A traction pack of 170 kg hangs under an electric chassis by two end plates, which close a trough that holds everything else; 200 a year. Inside go battery modules and switchgear, together 998 mm long, 444 mm wide and 257 mm high with their supports; outside, the frame leaves 1,100 mm of length between its sills, and from the trough's underside 11 mm down to a belly plate and 284 mm up to the decks. A flat lid with a soft seal must close it all round against rain, and the rear wall takes three sockets with M22 barrels 69 mm above the underside, 320, 390 and 458 mm to the right of the middle, and an M22 vent 206 mm up at 390 mm; road shocks reach 3 g.

One sheet can form floor, both side walls and both sealing rims. I cut it by laser from 3 mm S235 and fold it four times, which leaves no seam along the pack and only the ends to weld, besides the two bars under the modules.

The trough is 1,020 mm long and 480 mm wide outside. Its 474 mm of inner width leaves 15 mm beside the contents, and its 266 mm of height leaves 6 mm of air over them.

The rims turn outward by 26.5 mm, so the seal has a flat land and the opening stays clear for lowering the modules. Seven 9 mm holes in each, 160 mm apart, take M6 rivet nuts for the lid.

As a beam between its ends the trough is barely loaded. At 3 g the moment is 5,000 N x 1.02 m / 8 = 640 N m, under 5 MPa in so deep a section.

Four holes of 22.4 mm in the rear wall fit the sockets and the vent.

The model, in CadQuery:

```python
"""Battery tub. x points to the vehicle's left, y to its rear and z up; the origin lies on the road under the middle of the trough, whose underside is at z = 206."""

import cadquery as cq

SIDES = (1, -1)  # rear, front
STOP_D = 22
SHEET = 3
M6_NUT_D = 9
PACK_L = 1020
PACK_W = 480
PACK_FLOOR = 206
PACK_TOP = 472
PACK_LIP = 28
SWITCH_X = -390
SOCKET_X = (-390, -320, -458)
SOCKET_Z = 275
DISCONNECT_Z = 412

LID_Y = PACK_W / 2 + PACK_LIP - 12
LID_LONG = [(x, s * LID_Y) for s in SIDES for x in range(-480, 481, 160)]
PACK_PORTS = [(x, SOCKET_Z) for x in SOCKET_X] + [(SWITCH_X, DISCONNECT_Z)]  # three sockets and the vent

outer = PACK_W / 2
inner = outer - SHEET
rim = (PACK_W - SHEET) / 2 + PACK_LIP
floor, lip = PACK_FLOOR + SHEET, PACK_TOP - SHEET

tub = (
    cq.Workplane("YZ")
    .polyline([
        (-rim, PACK_TOP), (-inner, PACK_TOP), (-inner, floor),
        (inner, floor), (inner, PACK_TOP), (rim, PACK_TOP),
        (rim, lip), (outer, lip), (outer, PACK_FLOOR),
        (-outer, PACK_FLOOR), (-outer, lip), (-rim, lip),
    ])
    .close()
    .extrude(PACK_L / 2, both=True)
)

# the sheet is folded square, with an inside radius of one thickness
bends = [
    (outer, lip, SHEET),
    (inner, PACK_TOP, 2 * SHEET),
    (inner, floor, SHEET),
    (outer, PACK_FLOOR, 2 * SHEET),
]
for s in SIDES:
    for y, z, radius in bends:
        tub = tub.edges(cq.selectors.NearestToPointSelector((0, s * y, z))).fillet(radius)

lid_holes = (
    cq.Workplane("XY", origin=(0, 0, PACK_TOP))
    .pushPoints(LID_LONG)
    .circle(M6_NUT_D / 2)
    .extrude(-SHEET)
)
ports = (
    cq.Workplane("XZ")
    .pushPoints(PACK_PORTS)
    .circle((STOP_D + 0.4) / 2)
    .extrude(-PACK_W)
)

result = tub.cut(lid_holes).cut(ports)
```
